A floor-mounted robot turns 180° each way on its base. This part is the base's end stop: a dog under the turning frame must push it over, pass the middle by a few millimetres, and then be held. Sizes are from the pivot axis, upward.

- Pivot: a steel shoulder of 25 mm. Between the base's face and the screw head are 42 mm, of which a spring washer takes 2.
- It leans 18° each way onto rubber blocks 55 mm tall, centred 57.5 mm up. In that lean a block's face lies 18 mm from the part's middle line.
- The dog's underside is 92 mm up and 18 mm wide there; its flanks open upward at 18° to the vertical.
- The frame's underside is 170 mm up.
- Worst run-on, estimated: 41 kN from the dog, 75 kN from the block.
- Paint mist; 400 a year.

The stop is a lever: pushed at the top, held by rubber at mid-height. I mill it from S355 flat bar, 40 mm thick to fill the space beside the washer. One outline runs straight through, so the only other feature is the 25 mm bore, with a lead-in for the shoulder.

The body is 36 mm wide, so its sides lie flat on the blocks. The head is a 15 mm radius centred 118 mm up, which meets the dog's sloping flank. Below it the neck narrows to 22 mm. With straight 36 mm sides, the dog's lower edge would dig in as the block gives way and the part leans further.

Bending peaks behind the block. Balance about the pivot puts the block's force 41 × 118 / 75 = 64.5 mm up, so 41 kN × 53.5 mm over 8,640 mm³ is about 254 MPa. The neck is worst just below its narrowest place, 98 mm up and 22.8 mm wide: 41 kN × 20 mm over 3,450 mm³, or about 237 MPa. Both stay below the steel's yield of roughly 345 MPa. The top ends at 133 mm, well under the frame.

CAD program (FreeCAD, mm):

```python
"""Stop toggle. Swings aside under the frame's dog, so that axis 1 reaches a full half turn each way before it stops."""

import math
import FreeCAD as App
import Part
from FreeCAD import Vector

LEAD_IN = 0.5
X = Vector(1, 0, 0)


def polar(radius, angle, about):
    return about[0] + radius * math.cos(math.radians(angle)), about[1] + radius * math.sin(math.radians(angle))


def mirrored(foot, side, *top):
    """The circles of a symmetric outline: up one side and down the other."""
    return [foot, *side, *top, *((-u, v, r) for u, v, r in side[::-1])]


def outline(circles):
    """The face inside a band laid anticlockwise round circles (u, v, radius); a negative radius is a hollow corner."""
    pairs = list(zip(circles, circles[1:] + circles[:1]))
    normals = [math.degrees(math.atan2(b[1] - a[1], b[0] - a[0]) - math.acos((a[2] - b[2]) / math.dist(a[:2], b[:2]))) for a, b in pairs]
    edges = []
    for k, (a, b) in enumerate(pairs):
        turn = (normals[k] - normals[k - 1]) % 360 - 360 * (a[2] < 0)
        arc = [Vector(0, *polar(a[2], normals[k - 1] + turn * f, a)) for f in (0, 0.5, 1)]
        edges.append(Part.Arc(*arc).toShape())
        edges.append(Part.LineSegment(arc[2], Vector(0, *polar(b[2], normals[k], b))).toShape())
    return Part.Face(Part.Wire(edges))


def seat(diameter, mouth, floor):
    """A bore with a lead-in at its mouth."""
    bore = Part.makeCylinder(diameter / 2, mouth - floor, Vector(floor, 0, 0), X)
    lead_in = Part.makeCone(diameter / 2, diameter / 2 + LEAD_IN, LEAD_IN, Vector(mouth - LEAD_IN, 0, 0), X)
    return bore, lead_in


TOGGLE_THICK, TOGGLE_HALF = 40, 18
TOGGLE_OUTLINE = mirrored((0, 0, TOGGLE_HALF), [(0, 80, TOGGLE_HALF), (23, 101, -12)], (0, 118, 15))
PIVOT = (25, 80)

part = outline(TOGGLE_OUTLINE).extrude(X * TOGGLE_THICK)
for tool in seat(PIVOT[0], TOGGLE_THICK, 0):
    part = part.cut(tool)

result = part
Part.show(result)
```
